- Floor that carries a flying wing's electronics and holds down its battery pack.
- Datum: x from the pod's centre, y forward from its tail.
- It is glued to a foam floor 110 mm wide, in front of a slanting rear wall and behind a bulkhead at y 197. A 1.2 mm lead passes beside it. Under it the foam is sunk 4 mm from x -19 to 19 and y 62 to 160, which clears the standoffs' screw heads, also 4 mm from x 23 outward on each side at y 81.5 to 105.5 and 118.5 to 151.5, and 2.5 mm from y 164 to 180, 24 mm wide, for the strap, whose way then rises to the bulkhead.
- Power board: four M3 standoffs, 30.5 mm square about (0, 87).
- Lights' board: 18 x 52 about (-45, 84), with solder legs below from y 86 to 107.
- Speed controller: 16 x 30 about (45, 85). Motor socket: 12 x 13.4 about (27, 61).
- Pack: 92 x 30 x 23, 145 g, crosswise against the bulkhead. A 20 mm strap runs fore and aft round it.
- The pack may pull up with 7 N.
- 6,000 a year, as light as possible.

Foam holds no screws and a strap would cut it, so a sheet must take both. I laser-cut it from 1.5 mm plywood, 106 mm wide, which leaves a 2 mm gutter each side for the lead, and from y 57 to 196.8.

The strap wraps round a bridge, 11.5 mm wide, between a slot behind it and a notch that is open to the front edge, so it can lie ready before the pack goes in. The openings are 24 mm wide for the 20 mm strap. Strips 6 mm wide carry the bridge at its ends; with 7 N up they see about 11 MPa if the glue below holds only at their ends.

Four 3.4 mm holes take the standoffs' screws. A notch in the left edge clears the solder legs. The motor socket stands 2.7 mm over the rear edge; its other 10.7 mm lie on the sheet. Seven lightening holes with rounded corners, and a round one under the power board, save mass.

The part in CadQuery (millimetres):

```python
"""Tray."""

import cadquery as cq

PLY, THIN_PLY = 3, 1.5  # the bulkhead; this tray
STRAP_SLOTS_Y, STRAP_SLOT = (131, 167), (22, 3)  # slots in the pod's foam below the tray: their y; their size along x and y
TRAY_HALF, TRAY_REAR_Y = 53, 57
BULKHEAD_Y = 197
NOSE_Y = BULKHEAD_Y + PLY
STRAP_W = 20
STRAP_BRIDGE_Y = (168.5, 180)
M3_LASER = 3.4
POWER_Y = 87
STACK = 30.5
LED_BOARD_AT = (-45, 84)


def between(x, y, radius):
    """A level plate, as thick as the tray, between two values of x and two of y."""
    return (
        cq.Workplane("XY")
        .box(x[1] - x[0], y[1] - y[0], THIN_PLY, centered=(True, True, False))
        .edges("|Z")
        .fillet(radius)
        .translate((sum(x) / 2, sum(y) / 2, 0))
    )


STACK_HOLES = [(a * STACK / 2, b * STACK / 2) for a in (-1, 1) for b in (-1, 1)]

slot_w, led_x, (bridge_rear, bridge_front) = STRAP_W / 2 + 2, LED_BOARD_AT[0], STRAP_BRIDGE_Y
tray = between((-TRAY_HALF, TRAY_HALF), (TRAY_REAR_Y, BULKHEAD_Y - 0.2), 3)
for y in ((STRAP_SLOTS_Y[1] - STRAP_SLOT[1], bridge_rear), (bridge_front, NOSE_Y)):  # the strap's way round the bridge
    tray = tray.cut(between((-slot_w, slot_w), y, 1))

power = cq.Workplane("XY", origin=(0, POWER_Y, 0))
tray = tray.cut(power.pushPoints(STACK_HOLES).circle(M3_LASER / 2).extrude(THIN_PLY))
tray = tray.cut(power.circle(STACK / 2 + 1).extrude(THIN_PLY))

tray = tray.cut(between((-TRAY_HALF - 3, led_x + 19), (85, 107.5), 2))  # for the legs of the LED board's sockets
for x, y in (
    ((-18, 18), (109, 158)),
    ((24, 48), (118, 152)),
    ((-48, -24), (118, 152)),
    ((24, 40), (70, 106)),
    ((-48, -24), (64, 80)),
    ((18, 44), (163, 190)),
    ((-44, -18), (163, 190)),
):  # lightening
    tray = tray.cut(between(x, y, 5))

result = tray
```
